A 30 g indoor quadcopter needs a flat backbone that joins four motors, a circuit board and a battery. The maker does not work carbon fibre.

From the plate's centre, with the nose at 0°:
- Motors: axes at radius 32.5 mm, at 45°, 135°, 225° and 315°. Each has two M1.4 screws 6.6 mm apart, square to the radius, and on its axis a bush flange and turning shaft end, 2.6 mm across, that reach 1.1 mm in.
- Board and canopy: four 1.4 mm screws at radius 17.75 mm, at 0°, 90°, 180° and 270°.
- Battery: two elastic bands about 5 mm wide, running nose to tail 6.9 mm either side of the centre line. They must not slip sideways.
- Fitting: the plate turns into place inside a radius of 36.2 mm.
- Load: 15 N on one motor, square to the plate, in a fall.
- Keep it light.

Quantity: 20,000 a year.

Stiffness for little mass points to a fibre laminate, and with carbon excluded I take 1.6 mm FR4, drilled and routed like a bare circuit board. The outline is turned 45° in the sheet, so glass fibres run along all four arms.

An arm 2.7 mm wide has a section modulus of 2.7 x 1.6² / 6 = 1.15 mm³. Its full-width root lies 12.5 mm from the motor axis, so 15 N gives 163 MPa, under half the laminate's usual bending strength.

The arms end in pads of 3.5 mm radius with an ear round each screw, which keeps them inside the turning circle. A 2.7 mm hole clears the bush flange.

Four windows leave a diagonal cross 1.7 mm wide and remove about 1.7 g. Fore and aft, each band lies in a shallow seat between two hooks that rise 0.7 and 0.9 mm beyond it.

The model, in build123d:

```python
"""X plate. As it lies in the sheet, with its arms along x and y.

The outline is drawn with nose and tail on the y axis, then turned by 45 degrees about the plate's centre:
the nose-to-tail line of the finished plate is y = -x, and its two ends are alike.
The angles in ROTORS count from +x before that turn, with the nose toward -y."""

from math import hypot, sqrt
from build123d import *

MOTOR_R = 32.5                      # half the motor diagonal
MOTOR_XY = MOTOR_R / sqrt(2)
POST_R = 17.75                      # the four centre screws, at nose, tail and sides
MOTOR_SCREW_PITCH = 6.6             # two M1.4 screws, square to the arm
SCREW_CLEAR = 1.5
ROTORS = [("rear left", 45, 1, 7), ("rear right", 135, -1, 25), ("front right", 225, 1, 62), ("front left", 315, -1, 82)]
PLATE_T = 1.6
WEAVE = 45                          # the plate is cut turned by this, so that warp and weft run along the arms
ARM_W, ARM_PAD_R, EAR_R = 2.7, 3.5, 1.8
PILOT_D = 2.7                       # takes the flange of the motor's lower bush
CROSS_W = 1.7
BAND_X, BAND_SEAT_Y, SEAT_FLAT, HOOK_X, HOOK_Y = 6.9, 16, 3, 2.6, 16.9
PLATE_FLANK = [(17, 3.1, 4), (12.9, 11, 3)]
PLATE_BROW = [(10.7, 12.6, 2.05), (BAND_X + HOOK_X, HOOK_Y, 0.25), (BAND_X + SEAT_FLAT / 2, BAND_SEAT_Y, 1),
              (BAND_X - SEAT_FLAT / 2, BAND_SEAT_Y, 1), (BAND_X - HOOK_X, HOOK_Y, 0.6), (2.7, 16.8, 1.6)]
PLATE_SIDE_TIP, PLATE_NOSE_TIP = (20.3, 0, 1.8), (0, 20.8, 1.75)
SIDE_WINDOW = (16.2, 4), (11.2, 1.5)       # reach and corner radius: at the tip, and along the cross
END_WINDOW = (16.9, 7.5), (9.9, 1.2)       # the corners lie under the bands
CROSS_FILLET = 2


def rounded(corners):
    """A polygon of (x, y, corner radius)."""
    with BuildSketch() as outline:
        Polygon(*[c[:2] for c in corners], align=None)
        for x, y, r in corners:
            if r:
                fillet(outline.vertices().sort_by_distance((x, y, 0))[0], r)
    face = outline.face()
    return face if face.normal_at().Z > 0 else -face


def both_sides(half):
    """Corners on the +x side, followed by their mirror images."""
    return half + [(-x, y, r) for x, y, r in reversed(half) if x]


def plate_outline():
    """Four arms with motor pads on a diamond, with seats for the bands fore and aft."""
    side = ARM_W / sqrt(2)
    (fx, _, fr), (bx, _, br) = PLATE_FLANK[-1], PLATE_BROW[0]
    arm = [(fx, fx - side, fr), (MOTOR_XY + side / 2, MOTOR_XY - side / 2, 0), (MOTOR_XY - side / 2, MOTOR_XY + side / 2, 0), (bx, bx + side, br)]
    quarter = PLATE_FLANK[:-1] + arm + PLATE_BROW[1:]
    half = [(x, -y, r) for x, y, r in quarter[::-1]] + [PLATE_SIDE_TIP] + quarter
    nose, tail = PLATE_NOSE_TIP, (0, -PLATE_NOSE_TIP[1], PLATE_NOSE_TIP[2])
    with BuildSketch() as outline:
        add(rounded(both_sides([tail] + half + [nose])))
        with PolarLocations(MOTOR_R, 4, start_angle=45):
            Circle(ARM_PAD_R)
            with Locations((0, MOTOR_SCREW_PITCH / 2), (0, -MOTOR_SCREW_PITCH / 2)):
                Circle(EAR_R)
        fillet([v for v in outline.vertices() if abs(hypot(abs(v.X) - MOTOR_XY, abs(v.Y) - MOTOR_XY) - ARM_PAD_R) < 0.01], 1)
    return outline.face()


def plate_windows():
    """Four windows that leave a cross in the middle."""
    tip = CROSS_W / sqrt(2)
    (sx, sr), (cx, cr) = SIDE_WINDOW
    (ey, er), (dx, dr) = END_WINDOW
    side = rounded([(tip, 0, CROSS_FILLET), (cx, tip - cx, cr), (sx, 0, sr), (cx, cx - tip, cr)])
    end = rounded([(0, tip, CROSS_FILLET), (dx, dx + tip, dr), (0, ey, er), (-dx, dx + tip, dr)])
    return [window.rotate(Axis.Z, angle) for window in (side, end) for angle in (0, 180)]


def motor_places():
    return [Rot(0, 0, angle) * Pos(MOTOR_R, 0, 0) for _, angle, _, _ in ROTORS]


POSTS = [(POST_R, 0), (0, POST_R), (-POST_R, 0), (0, -POST_R)]
MOTOR_SCREWS = [(place * Pos(0, s * MOTOR_SCREW_PITCH / 2)).position for place in motor_places() for s in (1, -1)]
PANEL = Rot(0, 0, WEAVE)

with BuildPart() as plate:
    with BuildSketch(PANEL):
        add(plate_outline())
        add(plate_windows(), mode=Mode.SUBTRACT)
    extrude(amount=PLATE_T)
    with Locations(PANEL), Locations(*POSTS, *MOTOR_SCREWS):
        Hole(SCREW_CLEAR / 2)
    with Locations(PANEL), Locations(*motor_places()):
        Hole(PILOT_D / 2)

result = plate.part
```
